Datum: the tray's centre, x to the side, y forward. The tray hangs under a quadcopter and carries its battery.

- Four posts from above, 6 mm across with M3 threads, at x = ±37.5, y = ±42.
- Large packs are up to 60 x 60 mm in section, lie along y and overhang. A strap passes round pack and tray.
- Small packs, under 60 mm long in y, are held by a strap up to 45 mm wide that runs fore and aft over them. Items under 18 mm long in y get one up to 25 mm wide.
- Load: 1.3 kg, which is 38 N in a 3 g landing.
- Camera brackets fix beneath, with M3 holes on a 45 x 23 mm rectangle, either way round.
- The landing legs pass 79 mm either side of the centre.
- Outdoors, damp; 250 a year.

The posts set the size: 85 x 94 mm puts the edges 5 mm from each screw's axis. The tray is routed from 1.5 mm phenolic laminate.

Between the posts the long sides are drawn in by 2.5 mm. A strap round a large pack lies in that recess and cannot creep off the ends. Small packs use a pair of slots 47 mm long at y = ±33, and the shortest items a pair 26 mm long at y = ±11.5. All are 3 mm wide.

At 3 g the tray bends between its posts with about 38 x 84 / 8 = 400 N mm. The weakest line runs through the inner slots, where 48 mm of width remains and the moment is 372 N mm: 6 x 372 / (48 x 1.5²) = 21 MPa.

Eight 3.2 mm holes give the bracket's rectangle both ways round, and there is one more at the centre. The bracket's screws go in from above, with button heads, and their nuts sit beneath. On the bare sheet even button heads would stand 1.65 mm proud under the battery and could dent its cells, so a 3 mm neoprene rubber pad, 66 x 92 mm, is stuck on top with contact adhesive. It has 7 mm holes over all nine screw holes, which leaves 1.35 mm above the heads, and is cut away over the slots. It clears the posts by 1.5 mm and lifts the battery by 3 mm.

Corners are rounded to 2 mm in plan. Straps bend over the sheet's edges, which could cut them if left square, so the outline, with its recesses, and the slots are rounded to 0.5 mm on both faces.

The model, in FreeCAD:

```python
"""Battery tray. A 3 mm rubber pad is stuck on top, with holes over the heads of the bracket's screws."""

import math

import FreeCAD as App
import Part
from FreeCAD import Vector

M3_CLEAR = 3.2
SHEET = 1.5
TRAY, TRAY_SCALLOP, TRAY_FLARE, TRAY_CORNER_R = (85, 94), (78, 2.5), 15, 2
POST_PITCH = (75, 84)
TRAY_SLOTS, TRAY_SLOT_WIDTH = ((47, 66), (26, 23)), 3  # length and pitch of each pair
TRAY_HOLE_PITCH = (45, 23)
TRAY_EDGE_R = 0.5  # straps bend over the sheet's edges


def slot(length, width, y):
    x, r = (length - width) / 2, width / 2
    edges = [
        Part.LineSegment(Vector(-x, y - r, 0), Vector(x, y - r, 0)).toShape(),
        Part.Arc(Vector(x, y - r, 0), Vector(x + r, y, 0), Vector(x, y + r, 0)).toShape(),
        Part.LineSegment(Vector(x, y + r, 0), Vector(-x, y + r, 0)).toShape(),
        Part.Arc(Vector(-x, y + r, 0), Vector(-x - r, y, 0), Vector(-x, y - r, 0)).toShape(),
    ]
    return Part.Face(Part.Wire(edges)).extrude(Vector(0, 0, SHEET))


# the sides are drawn in between the posts
x, y = TRAY[0] / 2, TRAY[1] / 2
scallop_x = x - TRAY_SCALLOP[1]
scallop_y = TRAY_SCALLOP[0] / 2
floor_y = scallop_y - TRAY_SCALLOP[1] / math.tan(math.radians(TRAY_FLARE))
side = [
    Vector(x, -y, 0),
    Vector(x, -scallop_y, 0),
    Vector(scallop_x, -floor_y, 0),
    Vector(scallop_x, floor_y, 0),
    Vector(x, scallop_y, 0),
    Vector(x, y, 0),
]
plan = side + [Vector(-p.x, -p.y, 0) for p in side]
tray = Part.Face(Part.makePolygon(plan + plan[:1])).extrude(Vector(0, 0, SHEET))
tray = tray.makeFillet(TRAY_CORNER_R, [e for e in tray.Edges if e.BoundBox.ZLength > SHEET / 2])

cuts = []
for length, pitch in TRAY_SLOTS:  # for battery straps
    for sy in (-1, 1):
        cuts.append(slot(length, TRAY_SLOT_WIDTH, sy * pitch / 2))
for pitch in (POST_PITCH, TRAY_HOLE_PITCH, TRAY_HOLE_PITCH[::-1]):
    for sx in (-1, 1):
        for sy in (-1, 1):
            cuts.append(Part.makeCylinder(M3_CLEAR / 2, SHEET, Vector(sx * pitch[0] / 2, sy * pitch[1] / 2, 0)))
cuts.append(Part.makeCylinder(M3_CLEAR / 2, SHEET))
tray = tray.cut(cuts)

# Outline and slots, on both faces; a screw hole's rim is a single edge and stays square
rims = [wire.Edges for face in tray.Faces if face.BoundBox.ZLength < 0.01 for wire in face.Wires]
tray = tray.makeFillet(TRAY_EDGE_R, [edge for rim in rims if len(rim) > 1 for edge in rim])

result = tray
Part.show(result)
```
